Two of these, upright and in line, form the hinge of a safe door, so 40,000 are needed a year. Each joins a lug on the body to a lug on the door; all lugs are 3 mm thick with 6.2 mm holes.

At the upper hinge the body's lug lies on top, with a 2 mm gap to the door's lug that welding may stretch to 4 mm. Above the body's lug there are 16 mm of free height for bringing the pin in. At the lower hinge the door's lug lies on top, on a 1.6 mm washer, and 16 mm are free below the body's lug.

A hand that pushes the open door against its end stop puts about 490 N sideways on each pin. The pins are fitted last, by hand, in a coated cabinet, and must stay in when the safe is carried or turned over. Dry rooms.

Coated lugs and little room rule out pressing or driving, so the pin drops in by hand with 0.2 mm of play. A 10 mm head keeps it up by gravity, and a bought DIN 6799 clip in a 5 mm groove keeps it in when the safe is upended.

The groove starts 10 mm under the head. Two 3 mm lugs with 4 mm between them are just that, so the clip still goes on at the worst weld. The price is 2 to 2.4 mm of end play at the nominal gaps. With its 1 mm point the pin is 14.9 mm long, and enters under the 16 mm of headroom.

At 6 mm diameter and a 4 mm gap, bending is at most 490 x 7 / 21.2 = 162 MPa, which cold-worked low-carbon steel bears. Head and shank are cold-headed from C10C wire, the groove is rolled, and the pin is zinc-plated.

CAD program (CadQuery, mm):

```python
"""Hinge pin, drawn upside down: the head's underside is on z = 0 and the point is at the top. In the safe it drops through both lugs head up, so that its weight keeps it in, and takes a clip underneath."""

import cadquery as cq

GAP = 2
PLATE = 3
PIN_D = 6
PIN_HEAD = 10
PIN_GROOVE = 5
PIN_POINT = 1
PIN_GRIP = 2 * (PLATE + GAP)  # head to groove: the clip still goes on where welding has left the upper lugs twice their gap apart
CLIP_T = {5: 0.7, 7: 0.9}  # DIN 6799, by the groove's diameter


def turned(*profile):
    """A solid about z from its half section (radius, z)."""
    return cq.Workplane("XZ").polyline(profile).close().revolve(360, (0, 0, 0), (0, 1, 0))


def clip_end(diameter, groove, z, point=0.4):
    """Half section of a pin's end from its DIN 6799 groove at z."""
    r, top = diameter / 2, z + CLIP_T[groove] + 0.1
    return [(r, z), (groove / 2, z), (groove / 2, top), (r, top), (r, top + 1.1), (r - point, top + 1.1 + point), (0, top + 1.1 + point)]


def hinge_pin_section():
    return [(0, -2), (PIN_HEAD / 2 - 0.4, -2), (PIN_HEAD / 2, -1.6), (PIN_HEAD / 2, 0), (PIN_D / 2, 0), *clip_end(PIN_D, PIN_GROOVE, PIN_GRIP, PIN_POINT)]


result = turned(*hinge_pin_section())
```
